To reach the solder wire feeder's motor, an operator draws a sheet cover forward off its frame, and needs something to hold. The part sits on the cover's upright front face, over two 3.2 mm holes 8 mm apart, one above the other. M3 x 5 screws come through the 1 mm sheet from inside. Allow for a finger pull of 50 N, and for hands in thin gloves. 300 a year will be fitted.

A grip for finger and thumb is enough for a small cover. It is milled from 6061 as a solid bow, 22 mm high, 10 mm wide and standing 10 mm off the sheet.

The outline is a flat foot, two 3 mm upright ends and one arc between them. It can be cut in one pass round the bar, and it leaves no hook for sleeves or cables. The flat sides are what the fingers pinch.

Two M3 threads, 5 mm deep, enter from the foot, so no screw shows in front. They sit 3 mm below and 5 mm above the grip's middle, so of 50 N pulled there the lower screw takes 31 N and the upper 19 N. A 5 mm screw through 1 mm of sheet engages 4 mm, ample for either. Under the arc about 1.5 mm of metal remains round the ends of the drilled holes. The two screws also keep the grip from turning.

The part in build123d (millimetres):

```python
"""Cover pull. The bowed grip on the feeder's cover.

It lies on its side: x is upward and y stands out from the sheet, with the foot on y = 0, so FRONT here looks toward the sheet.
"""

from build123d import *

FRONT = (0, -1, 0)
FINE = {10: 0.75}
PITCH = {3: 0.5, 4: 0.7, 5: 0.8, 6: 1, 8: 1.25, **FINE}
PULL_L = 22
PULL_W = 10
PULL_H = 10
PULL_SCREWS = (-3, 5)


def seats(points, way):
    """A place at each point, with its z along way."""
    return [Location(Plane(p, z_dir=way)) for p in points]


def drill(points, way, d, depth):
    """Holes into a face that looks along way."""
    with Locations(*seats(points, way)):
        Cylinder(d / 2, depth, align=(Align.CENTER, Align.CENTER, Align.MAX), mode=Mode.SUBTRACT)


def tap(points, way, m, depth):
    """Blind threads, drilled three pitches deeper."""
    drill(points, way, m, depth)
    drill(points, way, m - PITCH[m], depth + 3 * PITCH[m])


end = PULL_L / 2
with BuildPart() as part:
    with BuildSketch():
        with BuildLine():
            Polyline((-end, 3), (-end, 0), (end, 0), (end, 3))
            ThreePointArc((end, 3), (0, PULL_H), (-end, 3))
        make_face()
    extrude(amount=PULL_W)
    tap([(x, 0, PULL_W / 2) for x in PULL_SCREWS], FRONT, 3, 5)

result = part.part
```
